A robot's electronics tower needs a lid that ties its four posts together, closes the computer's box and holds two electrical units on its underside. From the lid's centre, the posts end in 13 mm collars with M3 threads at x = ±62, y = ±98. At the same points, handle supports with feet 17 mm along x and 22 mm along y stand on top, and screws from them reach the collars, drawing up to 100 N each when the robot is lifted. The box's walls have tabs 16 mm long, 2 mm thick and 2.7 mm high: at x = ±55, y = ±30 lying along y, and at x = ±30, y = ±55 lying along x. A fuse holder has M3 threads at (-30, -80) and (2, -80), a battery protection board at (-24, 82) and (34, 82). Two lids a year.

The lifting load passes through the screws from support to post, so the lid is only clamped between them. It mainly keeps the posts square to each other and carries light units. A flat 3 mm sheet does this.

I choose phenolic laminate because it insulates, with battery wiring close beneath, and can be routed in one go with no tooling. The plate is 156 × 220 mm, which puts the whole foot of each handle support on it. The corners have a 5 mm radius.

The walls are held by their tabs alone, without screws, so the lid traps them when it goes on. Each slot is 2.2 mm wide. A router leaves round ends, so I make the straight part 16.2 mm long and the slot 18.4 mm overall; the square tab then fits without filing. The tabs end below the top face.

Eight 3.4 mm holes take the screws of posts and units.

CAD program (FreeCAD, mm):

```python
"""Top plate."""

import FreeCAD as App
import Part
from FreeCAD import Vector

CLEAR = {2: 2.4, 2.5: 2.9, 3: 3.4, 4: 4.5}
PLATE = 3
WALL = 2
POSTS = (62, 98)
TOP = (156, 220)
BOX_HALF, TAB = (55, 55), 16  # to the middle of the computer's walls
BMS, BMS_AT = (70, 44, 14), (5, 82)
FUSE, FUSE_AT = (44, 20, 18), (-14, -80)


def corners(x, y):
    return [(x, y), (-x, y), (-x, -y), (x, -y)]


def disc(points, d, z0, z1):
    """A cylinder between two heights, at each of the points."""
    return [Part.makeCylinder(d / 2, abs(z1 - z0), Vector(x, y, min(z0, z1))) for x, y in points]


def slots(points, travel, wide, z0, z1, angle=0):
    """A slot at each of the points, in which a pin of that width has this travel."""
    h, r = travel / 2, wide / 2
    outline = Part.Wire([
        Part.LineSegment(Vector(-h, -r, z0), Vector(h, -r, z0)).toShape(),
        Part.Arc(Vector(h, -r, z0), Vector(h + r, 0, z0), Vector(h, r, z0)).toShape(),
        Part.LineSegment(Vector(h, r, z0), Vector(-h, r, z0)).toShape(),
        Part.Arc(Vector(-h, r, z0), Vector(-h - r, 0, z0), Vector(-h, -r, z0)).toShape(),
    ])
    slot = Part.Face(outline).extrude(Vector(0, 0, z1 - z0))
    slot = slot.rotated(Vector(0, 0, 0), Vector(0, 0, 1), angle)
    return [slot.translated(Vector(x, y, 0)) for x, y in points]


def rounded_plate(x, y, radius, z0, z1):
    box = Part.makeBox(x[1] - x[0], y[1] - y[0], z1 - z0, Vector(x[0], y[0], z0))
    upright = [e for e in box.Edges if e.BoundBox.ZLength > (z1 - z0) / 2]
    return box.makeFillet(radius, upright)


def unit_screws(size):
    """Where a bought electronic unit has its two threads."""
    return [(x, 0) for x in (6 - size[0] / 2, size[0] / 2 - 6)]


def shifted(points, x, y):
    return [(a + x, b + y) for a, b in points]


def tab_slots():
    return (slots(corners(BOX_HALF[0], 30), TAB + 0.2, WALL + 0.2, 0, PLATE, 90)
            + slots(corners(30, BOX_HALF[1]), TAB + 0.2, WALL + 0.2, 0, PLATE))


plate = rounded_plate((-TOP[0] / 2, TOP[0] / 2), (-TOP[1] / 2, TOP[1] / 2), 5, 0, PLATE)
screws = corners(*POSTS) + shifted(unit_screws(FUSE), *FUSE_AT) + shifted(unit_screws(BMS), *BMS_AT)

result = plate.cut(tab_slots() + disc(screws, CLEAR[3], 0, PLATE))
Part.show(result)
```
